- Keeps the adjusting nut of a pair of pruning shears from creeping.
- Nut: 20 teeth, 22 mm over the tips and 17.6 mm over the roots, 2.4 mm high. Each tooth is 1.1 mm wide at the tip, before its corners are rounded by 0.45 mm, and 2.1 mm at the root.
- Both nut and segment lie on the same flat steel plate.
- One M4 pan-head screw, head 8 mm, holds the segment, 21.5 mm from the nut's axis, on a line through the middle of a nut tooth.
- The user takes it off to set the nut, and must get it back on without tools other than a screwdriver, although nut and screw hole never line up exactly.
- Shaking and small turning forces only. Outdoors, oiled now and then.
- Yearly need: 50,000.

With one screw and a flat plate beneath it, a flat stamping will do: C45, 2 mm thick, blanked, hardened to 40 HRC and blackened. It lies just below the top of the 2.4 mm teeth, so it engages over its whole thickness.

Two teeth reach in on either side of one nut tooth, which blocks the nut both ways. They stop 9.7 mm from the axis, 0.9 mm short of the nut's roots, so that they never bottom.

The flanks have 0.12 mm of play. The segment therefore drops in although the parts do not line up exactly; the user swivels it on its screw until the teeth bear against the nut's loosening, then clamps it. That takes out the play in this direction without a closer fit. About 0.25 mm is left in the other, in which the nut can only tighten.

The screw hole is 4.3 mm, in an end about 10.6 mm wide, which leaves more than 3 mm of metal on each side for blanking.

The model, in CadQuery:

```python
"""Locking segment."""

import math

import cadquery as cq

SHEET = 2  # plate and segment
M4_CLEAR = 4.3
TEETH = 20
TIP_R = 11
ROOT_R = 8.8
LOCK_R = 21.5
SEGMENT_FLANK = [(8, 2.6, 0), (11.9, 3.5, 0.4), (10.9, 5.2, 0.4), (13.2, 5.2, 1), (14.8, 6, 1.5), (18.6, 4.7, 2), (21.5, 5.3, 0)]
SEGMENT = [*[(x, -y, radius) for x, y, radius in SEGMENT_FLANK], (27.3, 0), *SEGMENT_FLANK[::-1]]
SEGMENT_TIP_R = 9.7
BACKLASH = 0.12


def profile(points):
    """The plate inside an outline."""
    outline = cq.Workplane("XY").moveTo(*points[0][:2])
    for a, b in zip(points, points[1:]):
        if len(a) == 2:
            outline = outline.threePointArc(a, b[:2])
        elif len(b) == 3:
            outline = outline.lineTo(*b[:2])
    plate = outline.close().extrude(SHEET)
    for x, y, radius in (p for p in points if len(p) == 3 and p[2]):
        plate = plate.edges(cq.selectors.NearestToPointSelector((x, y, SHEET / 2))).fillet(radius)
    return plate


def toothed_rim(play=0):
    """The nut's teeth, one of them on the x axis."""
    tooth = profile([(ROOT_R - 0.5, -1.15 - play, 0), (TIP_R + play, -0.55 - play, 0.45),
                     (TIP_R + play, 0.55 + play, 0.45), (ROOT_R - 0.5, 1.15 + play, 0)])
    rim = cq.Workplane("XY").circle(ROOT_R + play).extrude(SHEET)
    for k in range(TEETH):
        rim = rim.union(tooth.rotate((0, 0, 0), (0, 0, 1), k * 360 / TEETH))
    return rim


result = (
    profile(SEGMENT)
    .cut(toothed_rim(BACKLASH))
    .cut(cq.Workplane("XY").circle(SEGMENT_TIP_R).extrude(SHEET))
    .edges("|Z")
    .filter(lambda e: math.hypot(e.Center().x, e.Center().y) < SEGMENT_TIP_R + 0.01)
    .fillet(0.3)
    .faces(">Z")
    .workplane(origin=(LOCK_R, 0, SHEET))
    .hole(M4_CLEAR)
)
```
